This part covers the electronics of a 22.5 g toy quadcopter and comes off by hand for service. Sizes in mm from the centre between the rotors, floor at z = 0, nose toward +x.

1. It rests on four guard rings, 36.6 across, tops at z = 24, centred at x, y = ±23.5. Their 33 bores must stay open.
2. It is held by two fixed pegs, 1.6 thick, at x = 0, z = 20.2, pointing outward to y = ±22.45 from walls at y = ±21.3. Over its last 0.55 each peg is bevelled: its top falls 0.95 toward the tip, as a lead-in, and its underside rises 0.45. The walls are 0.7 thick, with their tops at z = 22.9.
3. Parts on the circuit board below reach z = 21.6 near the pegs, and screw heads at x = 0, y = ±18.4 reach 22.1.
4. It carries a light board, 0.8 thick, underside z = 26.2, holes at x = 0.8, y = ±9.2, screws 1.4 x 4 from below.
5. It carries a clear pane, 29 x 13.8, flush with the top at z = 30.5 (rear) to 32.5 (front), with 1.4 holes in its 1.1 thick ears at x = ±16.8.
6. Nothing above z = 36. Falls of 1.5 m. Yearly need: 50,000.

A light shell that snaps on and off calls for a tough, springy plastic, so I injection mould it in ABS with 0.9 mm walls. Scoops of 35.4 mm follow the rings: the edge rests on their rims and the bores stay open.

On each side a tab reaches out between two rings and ends in a flap with a 1.9 mm hole for the peg. The peg's tip reaches 0.95 mm past the flap's inner face. A 0.45 mm groove below the hole leaves 0.5 mm to spring, and the tab and flank swing with the short flap. Gussets above and ribs below stop the tab curling up. The ribs end at z = 22.6, 1.0 mm over the board's parts. Each hole needs a slide in the mould.

Two bosses with pilot holes take the light board's screws. Two 1.2 mm studs pass through the pane's ears and are melted into 2.2 mm heads, so the pane needs no screws or glue.

The model, in build123d:

```python
"""Canopy. As moulded (staked=False) the two studs stand straight; their ends are then melted down over the window's ears."""

import functools
import math
from build123d import *

DRAFT = 1
RIB_DRAFT = 0.5
UP = (0, 0, 1)
INSIDE_R = 0.3
BASE = (Align.CENTER, Align.CENTER, Align.MIN)
HUNG = (Align.CENTER, Align.CENTER, Align.MAX)
ROTOR_PITCH = 47
ROTORS = {"front left": (1, 1, -1, 41), "front right": (1, -1, 1, 23), "rear right": (-1, -1, -1, 7), "rear left": (-1, 1, 1, 7)}
DUCT_FOOT = 16
DUCT_TOP = 24
PEG_D = 1.6
PEG_Z = 20.2
SCREW_D = 1.4
SCREW_L = 4
SCREW_PILOT = 1.1
CANOPY_WALL = 0.9
CANOPY_L = 48.4
ROOF = [(-24.1, 26.8), (-20.5, 28.9), (-16.5, 30.3), (0, 31.9), (15, 32.5), (20, 30.4), (24.1, 27.5)]
ROOF_KNEE = 8
CANOPY_W = 27.8
SKIRT_LEAN = 14
SKIRT_BLEND = 5
FLANK_R = 55  # the flanks are cones: radius, half width and place of their widest point at FLANK_Z
FLANK_Y = 9.9
FLANK_X = 1.5
FLANK_Z = 32
FLANK_LEAN = 36
SCOOP_D = 35.4
SCOOP_LEAN = 2.5
CREASE_R = 0.6
TAB_SCOOP_D = 38.2
TAB_END = 22.4
TAB_FOOT = DUCT_TOP - CANOPY_WALL
TAB_BLEND = 1
GUSSET_AT, GUSSET_T, GUSSET_L, GUSSET_H = 4.25, 0.7, 2.4, 3.2
TAB_RIB_AT, TAB_RIB_T = 3.5, 0.9  # two ribs under each tab run on up the flank, against its curling up while the flap springs
TAB_RIB_FOOT, TAB_RIB_FROM, TAB_RIB_END = 22.6, 10.4, 20.2  # 1 or more over the flight board's parts, which spring up in a fall on the roof
FLAP_FOOT = 18.3
FLAP_W = 7.8
FLAP_LEAD = 0.55
FLAP_RELIEF = 0.45  # a groove up to the hole, so that the flap need spring only 0.5 mm
FLAP_HOLE, FLAP_HOLE_R = 1.9, 0.4
FLAP_PLAY = 0.15  # under the peg's root, with the canopy down on the lips; under its tip there is 0.6, and the sprung flap rises 0.3 to 0.5
FLAP_HOLE_Z = PEG_Z + (FLAP_HOLE - PEG_D) / 2 - FLAP_PLAY
WINDOW_L = 29.2
WINDOW_W = 14
WINDOW_END_W = 10.4
WINDOW_CORNER = 1
WINDOW_T = 1.1
STUD_AT = 16.8
STUD_D = 1.2
STUD_HEAD_D = 2.2
STUD_HEAD_H = 0.6
BOARD_T = 0.8
LIGHT_BOARD_X = 0.8
LIGHT_BOARD_Z = 26.2
LIGHT_SCREW_AT = 9.2
BOSS_D = 2.8


def lean(height, angle=DRAFT):
    return height * math.tan(math.radians(angle))


def rotor_centres():
    return [(sx * ROTOR_PITCH / 2, sy * ROTOR_PITCH / 2) for sx, sy, *_ in ROTORS.values()]


def pilot_hole(depth):
    """The cored hole for a thread-forming screw, with its lead-in, from z = 0 downward."""
    with BuildPart() as hole:
        Cone(SCREW_PILOT / 2 - lean(depth) / 2, SCREW_PILOT / 2 + lean(depth) / 2, depth, align=HUNG)
        Cone(0, SCREW_D / 2 + 0.1, SCREW_D / 2 + 0.1, align=HUNG)
    return hole.part


@functools.cache
def under_roof(depth):
    """All that lies more than depth under the roof line and between the canopy's ends."""
    end = CANOPY_L / 2 + lean(ROOF[0][1] - DUCT_FOOT)
    with BuildPart() as solid:
        with BuildSketch(Plane.XZ) as side:
            with BuildLine():
                for k in (0, 2, 4):
                    ThreePointArc(*ROOF[k:k + 3])
                Polyline(ROOF[-1], (end, DUCT_FOOT), (-end, DUCT_FOOT), ROOF[0])
            make_face()
            fillet([side.vertices().sort_by_distance(ROOF[k])[0] for k in (2, 4)], ROOF_KNEE)
            if depth:
                offset(amount=-depth, kind=Kind.INTERSECTION)
        extrude(amount=ROTOR_PITCH / 2, both=True)
    return solid.part


def roof_layer(top, bottom):
    with BuildPart() as layer:
        add(under_roof(top))
        add(under_roof(bottom), mode=Mode.SUBTRACT)
    return layer.part


def is_crease(part, edge):
    """True where the two faces of an edge meet at an angle."""
    spot = edge.position_at(0.5)
    normals = [face.normal_at(spot) for face in part.faces() if any(edge.is_same(e) for e in face.edges())]
    return len(normals) == 2 and normals[0].get_angle(normals[1]) > 5


def canopy_body(depth, crease=0):
    """The canopy's hull, depth inside its skin: roof, skirts, conical flanks, and a scoop along each duct."""
    low, high = DUCT_TOP - 2, FLANK_Z + 2
    skirt = CANOPY_W / 2 - depth / math.cos(math.radians(SKIRT_LEAN))
    flank = FLANK_R - depth / math.cos(math.radians(FLANK_LEAN))
    skirt_low, skirt_high = (skirt - lean(z - DUCT_TOP, SKIRT_LEAN) for z in (low, high))
    with BuildPart() as body:
        with BuildSketch(Plane.YZ):
            Polygon((-skirt_low, low), (skirt_low, low), (skirt_high, high), (-skirt_high, high), align=None)
        extrude(amount=CANOPY_L, both=True)
        for side in (1, -1):
            with Locations((FLANK_X, side * (FLANK_R - FLANK_Y), low - 1)):
                Cone(flank + lean(FLANK_Z - low + 1, FLANK_LEAN), flank - lean(high - FLANK_Z, FLANK_LEAN), high - low + 1, align=BASE, mode=Mode.INTERSECT)
        add(under_roof(depth), mode=Mode.INTERSECT)
        if crease:
            fillet(body.edges().filter_by(lambda edge: abs(edge.center().X) < FLANK_Y and DUCT_TOP < edge.center().Z < ROOF[1][1]), SKIRT_BLEND - depth)
        for x, y in rotor_centres():
            with Locations(Location((x, y, low), math.copysign(90, y))):
                Cone(*(SCOOP_D / 2 + depth + lean(z - DUCT_TOP, SCOOP_LEAN) for z in (low, high)), high - low, align=BASE, mode=Mode.SUBTRACT)
        if crease:
            fillet([edge for edge in body.edges() if edge.center().Z > low + 0.1 and is_crease(body.part, edge)], crease)
    return body.part


def window_outline(grow):
    """The opening in the roof, seen from above, grown all round."""
    x, end, side = WINDOW_L / 2, WINDOW_END_W / 2, WINDOW_W / 2
    with BuildSketch() as outline:
        with BuildLine():
            ThreePointArc((-x, -end), (0, -side), (x, -end))
            Line((x, -end), (x, end))
            ThreePointArc((x, end), (0, side), (-x, end))
            Line((-x, end), (-x, -end))
        make_face()
        fillet(outline.vertices(), WINDOW_CORNER)
        if grow:
            offset(amount=grow)
    return outline.sketch


def roof_patch(sketch, top, bottom):
    """The part of the roof under a sketch in plan, between two depths."""
    with BuildPart() as patch:
        extrude(Pos(0, 0, DUCT_TOP) * sketch, amount=FLANK_Z, dir=UP)
        add(roof_layer(top, bottom), mode=Mode.INTERSECT)
    return patch.part


def stud_circles(diameter):
    with BuildSketch() as circles:
        with Locations((-STUD_AT, 0), (STUD_AT, 0)):
            Circle(diameter / 2)
    return circles.sketch


def make_tab():
    """A side tab reaches out between two ducts, stiffened by gussets and ribs; its flap snaps over the peg."""
    drop = lean(TAB_FOOT - FLAP_FOOT, RIB_DRAFT)
    skirt, root, inner = CANOPY_W / 2, CANOPY_W / 2 - CANOPY_WALL, TAB_END - CANOPY_WALL
    blend = (skirt - lean(TAB_BLEND, SKIRT_LEAN), DUCT_TOP + TAB_BLEND)
    with BuildPart() as tab:
        with BuildSketch(Plane.YZ) as side:
            Polygon((root, TAB_FOOT), (inner - drop, TAB_FOOT), (inner, FLAP_FOOT), (TAB_END - drop, FLAP_FOOT), (TAB_END, TAB_FOOT),
                    (TAB_END, DUCT_TOP), (skirt, DUCT_TOP), blend, (root, DUCT_TOP), align=None)
            fillet(side.vertices().sort_by_distance((TAB_END, DUCT_TOP))[0], CANOPY_WALL - 0.1)
            fillet(side.vertices().sort_by_distance((skirt, DUCT_TOP))[0], TAB_BLEND)
            fillet(side.vertices().sort_by_distance((inner, TAB_FOOT))[0], INSIDE_R)
            chamfer(side.vertices().sort_by_distance((inner, FLAP_FOOT))[0], FLAP_LEAD)
        extrude(amount=ROTOR_PITCH / 2, both=True)
        with Locations(*rotor_centres()):
            Cylinder(TAB_SCOOP_D / 2, FLANK_Z, align=BASE, mode=Mode.SUBTRACT)
        top = (ROTOR_PITCH - TAB_SCOOP_D) / 2 - 0.05
        with BuildSketch(Plane.XZ):
            Polygon((FLAP_W / 2, FLAP_FOOT), (CANOPY_W, FLAP_FOOT), (CANOPY_W, TAB_FOOT), (top, TAB_FOOT), align=None)
            mirror(about=Plane.YZ)
            with Locations((0, FLAP_HOLE_Z)):
                RectangleRounded(FLAP_HOLE, FLAP_HOLE, FLAP_HOLE_R)
        extrude(amount=-TAB_END - 1, mode=Mode.SUBTRACT)
        with Locations((0, inner, FLAP_HOLE_Z)):
            Box(FLAP_HOLE - 0.1, 2 * FLAP_RELIEF, FLAP_HOLE_Z - FLAP_FOOT, align=HUNG, mode=Mode.SUBTRACT)
    return tab.part


def make_gusset():
    """Outside, in the corner between skirt and tab."""
    skirt = CANOPY_W / 2
    toe, head = (skirt + GUSSET_L, DUCT_TOP), (skirt - lean(GUSSET_H, SKIRT_LEAN) - 0.1, DUCT_TOP + GUSSET_H)
    with BuildPart() as gusset:
        with BuildSketch(Plane.YZ):
            with BuildLine():
                RadiusArc(toe, head, 3 * GUSSET_H)
                Polyline(head, (skirt - CANOPY_WALL / 2, DUCT_TOP), toe)
            make_face()
        extrude(amount=GUSSET_T / 2, both=True)
    return gusset.part


def make_tab_rib():
    """Inside, from the flank down under the tab and out toward its knee."""
    skirt, within = CANOPY_W / 2 - CANOPY_WALL / 2, TAB_FOOT + CANOPY_WALL / 2
    flank = FLANK_Z - (TAB_RIB_FROM - FLANK_Y + CANOPY_WALL) / lean(1, FLANK_LEAN)
    with BuildPart() as rib:
        with BuildSketch(Plane.XZ):
            half = TAB_RIB_T / 2 - lean(flank - TAB_RIB_FOOT, RIB_DRAFT)
            Polygon((-half, TAB_RIB_FOOT), (half, TAB_RIB_FOOT), (TAB_RIB_T / 2, flank), (-TAB_RIB_T / 2, flank), align=None)
        extrude(amount=-TAB_END)
        with BuildSketch(Plane.YZ):
            Polygon((skirt, TAB_RIB_FOOT), (TAB_RIB_END - 0.6, TAB_RIB_FOOT), (TAB_RIB_END, TAB_FOOT), (TAB_RIB_END, within), (skirt, within),
                    (skirt - lean(GUSSET_H, SKIRT_LEAN), DUCT_TOP + GUSSET_H), (TAB_RIB_FROM, flank), (TAB_RIB_FROM + lean(flank - DUCT_TOP), DUCT_TOP), align=None)
        extrude(amount=TAB_RIB_T, both=True, mode=Mode.INTERSECT)
    return rib.part


staked = True

boss_foot = LIGHT_BOARD_Z + BOARD_T
bosses = [(LIGHT_BOARD_X, side * LIGHT_SCREW_AT, boss_foot) for side in (1, -1)]
ear = CANOPY_WALL + WINDOW_T
with BuildPart() as canopy:
    add(canopy_body(0, CREASE_R))
    add(canopy_body(CANOPY_WALL, INSIDE_R), mode=Mode.SUBTRACT)
    split(bisect_by=Plane.XY.offset(DUCT_TOP))
    with PolarLocations(0, 2):
        add(make_tab())
        with GridLocations(2 * GUSSET_AT, 0, 2, 1):
            add(make_gusset())
        with GridLocations(2 * TAB_RIB_AT, 0, 2, 1):
            add(make_tab_rib())
    extrude(Pos(0, 0, DUCT_TOP) * window_outline(0), amount=FLANK_Z, dir=UP, mode=Mode.SUBTRACT)
    with BuildPart():  # two bosses for the light board, tied to the flanks
        with BuildSketch(Plane.XY.offset(boss_foot)):
            with Locations(*[spot[:2] for spot in bosses]):
                Circle(BOSS_D / 2)
        extrude(amount=FLANK_Z - boss_foot, taper=-RIB_DRAFT)
        with Locations(*[(x, y + math.copysign(BOSS_D, y), z) for x, y, z in bosses]):
            Box(CANOPY_WALL, 2 * BOSS_D, SCREW_L, align=BASE)
        add(canopy_body(CANOPY_WALL / 2), mode=Mode.INTERSECT)
    with Locations(*bosses):
        add(pilot_hole(SCREW_L - BOARD_T + 0.5), rotation=(180, 0, 0), mode=Mode.SUBTRACT)
    add(roof_patch(stud_circles(STUD_D), CANOPY_WALL / 2, ear if staked else ear + STUD_HEAD_H * (STUD_HEAD_D / STUD_D) ** 2))
    if staked:
        add(roof_patch(stud_circles(STUD_HEAD_D), ear, ear + STUD_HEAD_H))

result = canopy.part
```
